- Frames the display and keys on a laboratory analyzer's front; gloved fingers press it and disinfectant wipes it.
- Datum: centre of its flat rear face, u right, v up, in mm.
- Seat: a 248 × 114 recess, its lower edge bowed down 7, around an opening of about 236 × 102. The surrounding skin stands 4.8 above the seat at mid-height and 3.0 at top and bottom. The seat leans back 16.6° but the recess's walls run level, so 2.5 above the seat the recess lies 0.75 lower. The panel is bonded to the seat with methacrylate adhesive.
- Display: visible area 101 × 76 at (-50, 3). Its board lies 5 behind the datum, with holes at u -98 and -4, v -40 and 46.
- Key board: also 5 behind; holes (28, 43), (109, 43), (28, -37), (104, -37).
- Keys rise 4.6. Round 12: u 12, v -27 to 33 by 15; u 39, 57, 75 at v 9, 25, 41; (57, -7). Oval 24 × 18: u 101, v -20, 4, 28. Oval 38 × 25: (57, -30).
- 1,000 a year.

The panel has 20 openings and eight board fixings, so moulding suits 1,000 a year: one shot forms them all. Flame-retardant ABS, coloured through, has no paint for fingers to wear off.

The outline is 246 × 112 mm, which leaves 1 mm all round at the seat. Because the recess's walls run level, the gap at the front of the face is 0.3 mm above and 1.8 mm below; the panel still goes in. The face is 2.5 mm thick. A 129 × 90 mm frame around the display and its key column rises another 1 mm. At its upper edge the frame is about flush with the bowed skin. The window is as large as the display's visible area. Its 0.5 mm corner radii hide only 0.2 mm of each corner; 5 mm ones would hide 2.1 mm.

Each key has at least 0.3 mm of play all round. The narrowest web, between the round keys of the column, is still 2.3 mm. Keys stand 2.1 mm proud of the face and 1.1 mm proud of the frame.

Eight bosses, 5 mm long, set the distance to both boards. Their 1.7 mm holes take 2.2 mm thread-cutting screws. The holes run 0.6 mm into the face, leaving at least 1.9 mm of skin in front.

The bosses and their holes have 0.7° of draft. Straight walls on the outline, the frame and the 20 openings would drag in the mould, so these have 1°: outline and frame narrow toward the front, openings widen toward the rear, by 0.06 mm a side, so that each key keeps its 0.3 mm.

The model, in CadQuery:

```python
"""Control panel."""

import math
import cadquery as cq

PZ = cq.Vector(0, 0, 1)
NZ = -PZ
THIN_WALL = 2.5
FRONT = THIN_WALL + 1  # of the frame
DRAFT = math.tan(math.radians(0.7))  # of the bosses and their holes
FACE_DRAFT = math.tan(math.radians(1))  # of outline, frame and openings
KEY_PLAY = 0.3  # all round, at the front
PANEL_W = 246
PANEL_H = 112
PANEL_SAG = 7
WINDOW, WINDOW_AT, BEZEL, BEZEL_AT = (101, 76), (-50, 3), (129, 90), (-42, 3)
SOFT_KEYS = [(12, 3 + 15 * k) for k in range(-2, 3)]
DIGIT_KEYS = [(57 + 18 * i, 41 - 16 * j) for j in range(3) for i in (-1, 0, 1)] + [(57, -7)]
OVAL_KEYS, ARROW_KEY = [(101, 28 - 24 * k) for k in range(3)], (57, -30)
KEY_D = 12
OVAL = (24, 18)
ARROW_PAD = (38, 25)
LCD_SCREWS, KEY_SCREWS = [(y, z) for y in (-98, -4) for z in (-40, 46)], [(28, 43), (109, 43), (28, -37), (104, -37)]
PANEL_BOSS = 5


def pegs(points, z, way, d, length, draft=DRAFT):
    """Moulded bosses or cored holes, d across at height z, that widen along way."""
    cone = cq.Solid.makeCone(d / 2, d / 2 + length * draft, length, cq.Vector(0, 0, z), way)
    return cq.Workplane("XY").pushPoints(points).eachpoint(cone)


def drafted(start, end, face, at=(0, 0), draft=FACE_DRAFT):
    """A moulded prism along z whose face(inset) draws in from start to end; with a negative draft it widens."""
    height = end - start
    return (
        cq.Workplane("XY")
        .placeSketch(face(0), face(abs(height) * draft).moved(cq.Location((0, 0, height))))
        .loft(ruled=True)
        .translate((at[0], at[1], start))
    )


def panel_face(inset):
    """The outline of the control panel in its own plane."""
    w, h = PANEL_W / 2 - inset, PANEL_H / 2 - inset
    return (
        cq.Sketch()
        .segment((-w, PANEL_SAG - h), (-w, h))
        .segment((-w, h), (w, h))
        .segment((w, h), (w, PANEL_SAG - h))
        .arc((w, PANEL_SAG - h), (0, -h), (-w, PANEL_SAG - h))
        .assemble()
        .vertices()
        .fillet(max(3 - inset, 2))
    )


def oblong(size, inset, radius):
    """A rectangle with rounded corners, drawn in by inset."""
    return cq.Sketch().rect(size[0] - 2 * inset, size[1] - 2 * inset).vertices().fillet(radius - inset)


def oval(size, grow):
    """The outline of an oval key, grown by the play in its hole."""
    return cq.Sketch().ellipse(size[0] / 2 + grow, size[1] / 2 + grow)


panel = drafted(0, THIN_WALL, panel_face)
panel = panel.union(drafted(THIN_WALL, FRONT, lambda e: oblong(BEZEL, e, 6), BEZEL_AT))
# the openings have their nominal size at the front; larger radii would hide the display's corners
panel = panel.cut(drafted(FRONT, 0, lambda e: oblong(WINDOW, e, 0.5), WINDOW_AT, -FACE_DRAFT))
panel = panel.cut(pegs(SOFT_KEYS + DIGIT_KEYS, FRONT, NZ, KEY_D + 2 * KEY_PLAY, FRONT, FACE_DRAFT))
for at, size in [(at, OVAL) for at in OVAL_KEYS] + [(ARROW_KEY, ARROW_PAD)]:
    panel = panel.cut(drafted(FRONT, 0, lambda e: oval(size, KEY_PLAY - e), at, -FACE_DRAFT))
panel = panel.union(pegs(LCD_SCREWS + KEY_SCREWS, -PANEL_BOSS, PZ, 5.4, PANEL_BOSS))
panel = panel.cut(pegs(LCD_SCREWS + KEY_SCREWS, 0.6, NZ, 1.7, PANEL_BOSS + 0.6))

result = panel
```
